An underwater drone's removable tail cover has a lower edge that stands on the ground. This is its right half. (y aft of the nose, z above the ground, mm.)
- Battery cover: continues the skin above a seam at z 43. Half-width there is about 67 at y 320 and 54 at y 400; its wall is 2.5. Its own rib at y 305 passes over the battery tube.
- Left half: meets this one on the centre plane, with 3 mm pegs, 4 long, at (y 345, z 8.5) and (446, 20).
- Front bumper: ends at about y 297; this piece comes off backwards from it.
- Battery tube: 66 across, axis z 47, ends at y 408. The tail must not sag or rattle on it, and water must drain past.
- Tail ends flat at y 473. There an M6 thumb screw on the tube's axis, just above this piece, draws the tail forward and holds it on.
- Load: the drone's full weight, 87 N, if set down tail first; scrapes on concrete.
- Floods with sea water.
- 300 needed yearly.

Scrapes and 87 N call for a tough shell rather than a stiff one, and the skin must run on smoothly from the cover above. That points to ABS, injection moulded, with a 2.5 mm wall and the gate on the keel, out of sight.

A butt joint on a 2.5 mm edge would be weak. So a lip 1.9 mm thick rises 6 mm behind the battery cover's wall, from y 312 to 436, and gives the glue a flat overlap.

Two tapered tubes, 5.8 mm across at the centre plane, take the left half's pegs in 3.15 mm holes and line up the seam while the glue sets.

A rib at y 305 follows the battery tube with 0.4 mm of clearance, so the tail still slides off. It lies under the tube and keeps the tail from rising or swaying; the battery cover's rib, over the tube, keeps it from sagging further than the clearance. The thumb screw presses the tail's front edge onto the front bumper, which stops the rattle. The rib stops 10 mm from the centre plane, so water drains past. It thickens from 0.8 mm at its inner edge to 1.5 mm at the outer wall; at 3.0 mm there, on a 2.5 mm wall, it would leave a sink mark in a skin that must run on smoothly. That gives it only about 0.35 degrees of draft, so the mould must be polished there along the draw. The lip's backing starts 2 mm below the seam, where the largest ball that fits into the plastic is about 2.6 mm across. If it started 6 mm below, the wall would be 4.5 mm thick for 6 mm, and sink too.

A low ridge runs along the flank at about z 27 and stands out by up to about 17 mm. Its edge is rounded to 6 mm across, and its hollow lies about 2.5 mm inside the skin all round, which leaves as much to scrape as elsewhere. An edge only 2.4 mm across has no room for that hollow: it would be solid for 5.5 mm and up to about 4 mm thick, fill through walls of 1.5 mm, and sink. At its rear end the ridge runs out into the skin, so that the hollow keeps its wall there. The left half's designer is asked for the same ridge, so that the two sides match.

The model, in build123d:

```python
"""Right battery bumper."""

import math
from bisect import bisect
from functools import cache
from itertools import accumulate
from build123d import *

CAMERA_Z = 268
BATTERY_Z = 47
THRUST_Z = 168
LATERAL_Y = 158
WALL = 2.5
PAST = 3  # the surface runs on past the centre plane, which drafts the seam
NOSE_R = 58
KEEL_SLOPE = 0.01  # the stations run on below z = 0, where the keel is cut flat to stand on, with this draft
STATIONS = [  # seam (y, z), crease (y, z), notch (y, z), share of the width, lean, fullness of band, of flank
    ((455, 314), (478, 283), (477, 279), 0.00, 0.10, 4.0, 2.0),
    ((453, 315), (475, 283), (473, 271), 0.38, 0.16, 4.5, 2.0),
    ((445, 316), (464, 283), (463, 259), 0.69, 0.26, 5.0, 2.0),
    ((426, 320), (443, 284), (441, 246), 0.91, 0.34, 5.5, 2.0),
    ((390, 326), (404, 285), (402, 235), 0.99, 0.28, 5.0, 2.0),
    ((335, 333), (345, 287), (348, 227), 1.00, 0.16, 4.0, 2.2),
    ((270, 338), (280, 289), (310, 221), 1.00, 0.07, 3.4, 2.8),
    ((195, 342), (210, 291), (297, 214), 1.00, 0.03, 3.0, 4.0),
    ((120, 340), (148, 292), (293, 206), 1.00, 0.03, 2.6, 5.4),
    ((55, 335), (104, 290), (292, 199), 1.00, 0.03, 2.2, 6.4),
    ((6, 325), (78, 279), (292, 192), 1.00, 0.03, 2.0, 6.8),
    ((-12, 296), (64, 262), (292, 185), 1.00, 0.03, 2.0, 7.0),
    ((-7, 252), (55, 240), (292, 179), 1.00, 0.04, 2.0, 7.0),
    ((5, 205), (47, 208), (292, 173), 1.00, 0.05, 1.8, 7.0),
    ((7, 160), (44, 166), (292, 166), 1.00, 0.06, 1.8, 7.0),
    ((8, 112), (45, 122), (292, 158), 1.00, 0.06, 1.9, 7.0),
    ((12, 62), (50, 86), (292, 150), 1.00, 0.08, 2.2, 6.8),
    ((27, 20), (68, 62), (292, 141), 1.00, 0.18, 2.6, 6.4),
    ((72, -1), (106, 51), (292, 132), 1.00, 0.26, 3.0, 5.8),
    ((150, -5), (165, 48), (293, 123), 1.00, 0.28, 3.4, 4.6),
    ((230, -5), (230, 47), (298, 114), 1.00, 0.26, 3.6, 3.0),
    ((300, -5), (295, 46), (316, 106), 1.00, 0.24, 3.4, 2.0),
    ((360, -5), (355, 45), (356, 98), 1.00, 0.24, 3.2, 1.8),
    ((408, -2), (406, 45), (406, 89), 0.99, 0.22, 3.0, 1.8),
    ((443, 8), (443, 45), (443, 75), 0.90, 0.18, 2.6, 1.8),
    ((465, 22), (465, 45), (464, 62), 0.69, 0.14, 2.2, 1.9),
    ((475, 35), (476, 45), (475, 53), 0.38, 0.10, 2.0, 2.0),
    ((478, 42), (479, 45), (478, 48), 0.00, 0.10, 2.0, 2.0),
]
FLANK_Y = (30, 80, 140, 200, 260, 320, 400, 490)
FLANK = {  # half-widths at FLANK_Y, by height
    45: (60, 72, 79, 79, 74, 67, 54, 35),
    110: (59, 68, 72, 70, 66, 60, 49, 33),
    200: (58, 65, 69, 69, 66, 62, 53, 38),
    290: (56, 64, 69, 71, 69, 65, 56, 40),
}
REAR_FIN = ((61, 299, 27), (69, 317, 27), (71, 350, 27), (68, 380, 26), (61, 405, 26), (49, 430, 26), (27, 450, 26))  # both ends lie inside the hull's skin
FIN_SLOPES = (0.2, 0.2)
FIN_R = 3  # of the ridge's round edge, which leaves room for a hollow behind a full wall
WAIST = ((61, 200), (59, 220), (54, 242), (46, 262), (32, 278), (16, 287), (0, 289))
WAIST_R = 43
ARCH_SEAM = ((256, 107), (270, 102), (278, 88), (282, 68), (287, 52), (297, 44))
TAIL_SEAM_Z = 43
TAIL_END = 473
BOND, GAP = 0.08, 0.3  # half of a glued and of an open seam
LAP, LAP_T, TAIL_LAP_Y = 6, 2, (312, 436)  # a bumper's lip behind its cover
PEG_D, PEG_LENGTH, PEG_BOSS_D = 3, 4, 5.8  # pegs that locate two half shells
TAIL_PEGS, TAIL_BUMPER_PEGS = ((335, 90), (440, 63)), ((345, 8.5), (446, 20))
TAIL_RIB_Y = 305
TUBE_R = 33


def block(x0, x1, y0, y1, z0, z1):
    return Solid.make_box(x1 - x0, y1 - y0, z1 - z0, Plane((x0, y0, z0)))


def rod(start, end, d, d_end=None):
    """A cylinder, or a cone that ends in d_end, between two points."""
    way = Vector(end) - Vector(start)
    plane = Plane(start, z_dir=way)
    return Solid.make_cone(d / 2, d_end / 2, way.length, plane) if d_end else Solid.make_cylinder(d / 2, way.length, plane)


def outline(*runs):
    """A closed wire in the XY plane: each run is a point or the points of a spline, and straight lines join them."""
    runs = [[Vector(*p) for p in (run if isinstance(run[0], (tuple, list)) else [run])] for run in runs]
    edges = []
    for run, after in zip(runs, runs[1:] + runs[:1]):
        if len(run) > 1:
            edges.append(Edge.make_spline(run))
        if (run[-1] - after[0]).length > 1e-6:
            edges.append(Edge.make_line(run[-1], after[0]))
    return Wire(edges)


def beside(points, by):
    """The points moved to the left of their line."""
    line = [complex(*p) for p in points]
    ways = [line[min(k + 1, len(line) - 1)] - line[max(k - 1, 0)] for k in range(len(line))]
    return [((q := p + 1j * by * way / abs(way)).real, q.imag) for p, way in zip(line, ways)]


def across(*levels):
    """A ruled loft along x through (x, side view) pairs."""
    return Solid.make_loft([Plane.YZ.offset(x) * wire for x, wire in levels], ruled=True)


def upright(wire, z0, z1):
    return Solid.extrude(Face(Pos(Z=z0) * wire), (0, 0, z1 - z0))


def rounded_box(y0, y1, z0, z1, r):
    corners = [(y0, z0, 0), (y1, z0, 0), (y1, z1, 0), (y0, z1, 0)]
    face = Face(Wire.make_polygon(corners))
    return face.fillet_2d(r, face.vertices()).outer_wire()


def one(shape):
    """The largest solid of a cut."""
    return max(Compound(shape if isinstance(shape, list) else [shape]).solids(), key=lambda s: s.volume)


@cache
def fair(xs, ys):
    """The natural cubic spline through ys at xs, as a function."""
    h = [b - a for a, b in zip(xs, xs[1:])]
    bend = [0.0] * len(xs)
    for _ in range(30):
        for i in range(1, len(h)):
            kink = (ys[i + 1] - ys[i]) / h[i] - (ys[i] - ys[i - 1]) / h[i - 1]
            bend[i] = (6 * kink - h[i - 1] * bend[i - 1] - h[i] * bend[i + 1]) / (2 * (h[i - 1] + h[i]))

    def at(x):
        i = min(max(bisect(xs, x) - 1, 0), len(h) - 1)
        b = (x - xs[i]) / h[i]
        a = 1 - b
        return a * ys[i] + b * ys[i + 1] + ((a**3 - a) * bend[i] + (b**3 - b) * bend[i + 1]) * h[i] ** 2 / 6

    return at


def flank(y, z):
    """The flank's half-width before it rounds off into the notch."""
    shares = [fair(tuple(FLANK), tuple(float(i == k) for i in FLANK))(z) for k in FLANK]
    return sum(share * fair(FLANK_Y, row)(y) for share, row in zip(shares, FLANK.values()))


def evenly(points, count):
    run = [0, *accumulate(math.dist(a, b) for a, b in zip(points, points[1:]))]
    out = []
    for k in range(count + 1):
        s = run[-1] * k / count
        i = min(bisect(run, s) - 1, len(run) - 2)
        t = (s - run[i]) / (run[i + 1] - run[i])
        out.append(tuple(a + (b - a) * t for a, b in zip(points[i], points[i + 1])))
    return out


def station(s, inset):
    """The section at station s: the band from the seam to the crease, and the flank from there to the notch."""
    last = len(STATIONS) - 1
    columns = [fair(tuple(range(last + 1)), c) for c in zip(*[(*a, *b, *c, *rest) for a, b, c, *rest in STATIONS])]
    here, before, after = ([c(v) for c in columns] for v in (s, max(s - 0.3, 0), min(s + 0.3, last)))
    seam, crease, notch = (complex(*here[k:k + 2]) for k in (0, 2, 4))
    seam_way, notch_way = (complex(*after[k:k + 2]) - complex(*before[k:k + 2]) for k in (0, 4))
    tip = 1 / (1 + (min(s, last - s) / 2.2) ** 4)
    seam += inset * (1j * seam_way / abs(seam_way) - 0.6 * tip * (s < last / 2))
    notch -= inset * 1j * notch_way / abs(notch_way)
    crease -= inset * 1.25 * tip
    share, lean, band_power, flank_power = here[6:]

    def with_nose(p, width, left):
        """The square of the half-width at p, where the camera's nacelle is blended in."""
        body = ((width + PAST - inset) * min(share, 1.003)) ** 2 * left
        r = NOSE_R - inset * 1.4
        nose = (r + PAST) ** 2 * (1 - ((p.imag - CAMERA_Z) / r) ** 2 - ((p.real - 8) / (38 if p.real < 8 else 110)) ** 2)
        blend = 400 + 3400 * min(max((CAMERA_Z - p.imag) / 60, 0), 1) ** 2
        return max(body, nose) + max(blend - abs(body - nose), 0) ** 3 / (6 * blend**2)

    widest = flank(crease.real, crease.imag)
    band = lambda u: with_nose(crease + (seam - crease) * u, widest, (1 - lean * u) ** 2 * (1 - u**band_power))
    side = lambda u: with_nose(p := crease + (notch - crease) * u, flank(p.real, p.imag), 1 - u**flank_power)
    low, high = 1, 2
    for _ in range(24):
        low, high = ((low + high) / 2, high) if band((low + high) / 2) > 0 else (low, (low + high) / 2)
    edges = []
    for squared, end, reach, count, way in ((band, seam, low, 14, -1), (side, notch, 1, 20, 1)):
        steps = [reach * math.sin(k * math.pi / 160) for k in range(81)]
        spots = [crease + (end - crease) * u for u in steps]
        line = [(math.sqrt(max(squared(u), 0)) * (u < reach) - PAST, p.real, p.imag) for u, p in zip(steps, spots)]
        edges.append(Edge.make_spline(evenly(line, count)[::way], parameters=list(range(count + 1))))
    return Wire(edges)


@cache
def hull(inset=0):
    """The left half of the bare hull, or of what lies inset inside it."""
    skin = Shell.make_loft([station(k / 2, inset) for k in range(2 * len(STATIONS) - 1)])
    stock = across(*((x, Wire.make_polygon([(-60, low := inset + x * KEEL_SLOPE), (540, low), (540, 380), (-60, 380)])) for x in (-inset / 4, 120)))
    parts = Compound(stock.split(skin, keep=Keep.ALL)).solids()
    return min(parts, key=lambda s: s.bounding_box(optimal=False).size.X)


def fin(edge, slopes, back=0, depth=26, nose=1.2):
    """A wedge with a round nose, lofted along its edge; most of it lies inside the hull."""
    (up, down), sections = slopes, []
    xs, ys, zs = zip(*edge)
    for k in range(17):
        y = ys[0] + (ys[-1] - ys[0]) * (1 - math.cos(k * math.pi / 16)) / 2
        x, z = fair(ys, xs)(y), fair(ys, zs)(y)
        tip, root = x - back, x - depth - back / 4
        top, bottom = (Vector(tip - nose, y, z + way * nose) for way in (1, -1))
        run = tip - nose - root
        corners = [top, top + Vector(-run, 0, run * up), bottom + Vector(-run, 0, -run * down), bottom]
        sections.append(Wire([*(Edge.make_line(a, b) for a, b in zip(corners, corners[1:])), Edge.make_three_point_arc(bottom, (tip - 0.3, y, z), top)]))
    return Solid.make_loft(sections)


def waist_line(inset):
    """The waist, a recess in the hull's flank above this part, in plan from the flank to the centre plane."""
    return [(WAIST[0][0] - inset, WAIST[0][1]), *beside([*WAIST, (-WAIST[-2][0], WAIST[-2][1])], inset)[1:-1]]


def waist_curve(inset, z=0):
    return Edge.make_spline([(x, y, z) for x, y in waist_line(inset)], tangents=[(0, 1, 0), (-1, 0, 0)])


def waist_body(inset):
    curve = waist_curve(inset)
    corners = [curve @ 1, (-9, (curve @ 1).Y), (-9, 60), ((curve @ 0).X, 60), curve @ 0]
    return upright(Wire([curve, *Wire.make_polygon(corners, close=False).edges()]), 80, 260)


def waist_recess(inset):
    def slot(r):
        top, low = (LATERAL_Y, THRUST_Z + r), (LATERAL_Y, THRUST_Z - r)
        ends = Wire.make_polygon([low, (310, low[1]), (310, top[1]), top], close=False)
        return Wire([Edge.make_three_point_arc(top, (LATERAL_Y - r, THRUST_Z), low), *ends.edges()])

    floor = WAIST[0][0]
    return across((-5, slot(WAIST_R - 1.5 + inset)), (floor - 2 - inset / 2, slot(WAIST_R - 0.5 + inset)), (floor + 18, slot(WAIST_R + 19 + inset * 1.45))).cut(waist_body(inset))


def side_prism(view):
    """A side view drawn through the half hull."""
    return Solid.extrude(Face(Plane.YZ.offset(-5) * view), (101, 0, 0))


def seam_strip(seam, low, high, more=0):
    """A strip beside a seam in side view, longer by more at both ends, drawn through the half hull."""
    ends = [end + more * (end - near) / abs(end - near) for end, near in ((complex(*seam[i]), complex(*seam[k])) for i, k in ((0, 1), (-1, -2)))]
    line = [(ends[0].real, ends[0].imag), *seam[1:-1], (ends[1].real, ends[1].imag)]
    return side_prism(outline(beside(line, low), beside(line, high)[::-1]))


def lap_backing(seam):
    """Thickens a bumper's wall along its seam, and below it only as far as the lip is thick, so that the skin doesn't sink."""
    return one((hull(WALL / 2) & seam_strip(seam, -LAP_T, LAP + 2, 3)).cut(hull(WALL + LAP_T)))


def lap(seam):
    """What stays of that beyond the seam: a lip that is glued behind the cover's wall."""
    return hull(WALL + BOND) & seam_strip(seam, -LAP / 2, LAP)


def peg(at, male):
    """A peg, or the tube that takes it, from a parting at z = 0 of at up to the shell's wall."""
    cone = lambda d, way: at * rod((0, 0, -5), (0, 0, 60), d - 0.1 * way, d + 1.2 * way)
    return cone(PEG_D, 1) if male else cone(PEG_BOSS_D, 1).cut(cone(PEG_D + 0.15, -1))


def peg_tip(at):
    return at * rod((0, 0, 1), (0, 0, -PEG_LENGTH), PEG_D - 0.05, PEG_D - 0.25)


def low_fin(edge, inset):
    """The ridge on the flank, or its hollow, which lies inset inside it all round."""
    line = beside([(x, y) for x, y, _ in edge], inset)
    return fin([(*p, z) for p, (_, _, z) in zip(line, edge)], FIN_SLOPES, nose=FIN_R - inset)


TAIL_LAP_SEAM = [(TAIL_LAP_Y[0] + (TAIL_LAP_Y[1] - TAIL_LAP_Y[0]) * k / 3, TAIL_SEAM_Z) for k in range(4)]


@cache
def tail_form(inset):
    """The lower tail, with its flat end for the thumb screw."""
    end = TAIL_END - inset * 1.2
    with BuildPart() as body:
        add(hull(inset) & upright(outline((-9, 240), (120, 240), (120, end - 3.6), (-9, end + 0.27)), -20, 140))
        add(low_fin(REAR_FIN, inset))
        add(waist_recess(inset), mode=Mode.SUBTRACT)
    return one(body.part)


def thumb_hole():
    return rod((0, TAIL_END - 9, BATTERY_Z), (0, TAIL_END + 9, BATTERY_Z), 6.6)


@cache
def tail_shell(left):
    """Half of the whole tail, battery cover and lower edge in one, with the rib round the battery tube; water passes over and under the tube. The left half has the pegs."""
    view = lambda half: rounded_box(TAIL_RIB_Y - half, TAIL_RIB_Y + half, -9, 130, 0.1)
    rib = across((-2, view(0.33)), (75, view(0.8))).cut(rod((0, 250, BATTERY_Z), (0, 400, BATTERY_Z), 2 * TUBE_R + 0.8), block(-9, 10, 250, 400, -20, 140))  # 0.8 thick at its inner edge, 1.5 at the wall
    pegs = [peg(abeam(0, y, z), left) for y, z in TAIL_PEGS + TAIL_BUMPER_PEGS]
    with BuildPart() as shell:
        add(tail_form(0))
        add(tail_form(WALL).cut(rib, *pegs), mode=Mode.SUBTRACT)
        add(thumb_hole(), mode=Mode.SUBTRACT)
        if left:
            add([peg_tip(abeam(0, y, z)) for y, z in TAIL_PEGS + TAIL_BUMPER_PEGS])
    return one(shell.part)


@cache
def battery_bumper(left):
    with BuildPart() as piece:
        add(tail_shell(left))
        add(lap_backing(TAIL_LAP_SEAM))
        add(block(-9, 96, ARCH_SEAM[-1][0] + GAP, 500, -15, TAIL_SEAM_Z - BOND).fuse(lap(TAIL_LAP_SEAM)), mode=Mode.INTERSECT)
    return one(piece.part)


def abeam(x, y, z, way=1):
    """A place whose z points to the left (1) or to the right (-1), with its x up."""
    return Location(Plane((x, y, z), x_dir=(0, 0, 1), z_dir=(way, 0, 0)))


result = battery_bumper(False).mirror(Plane.YZ)
```
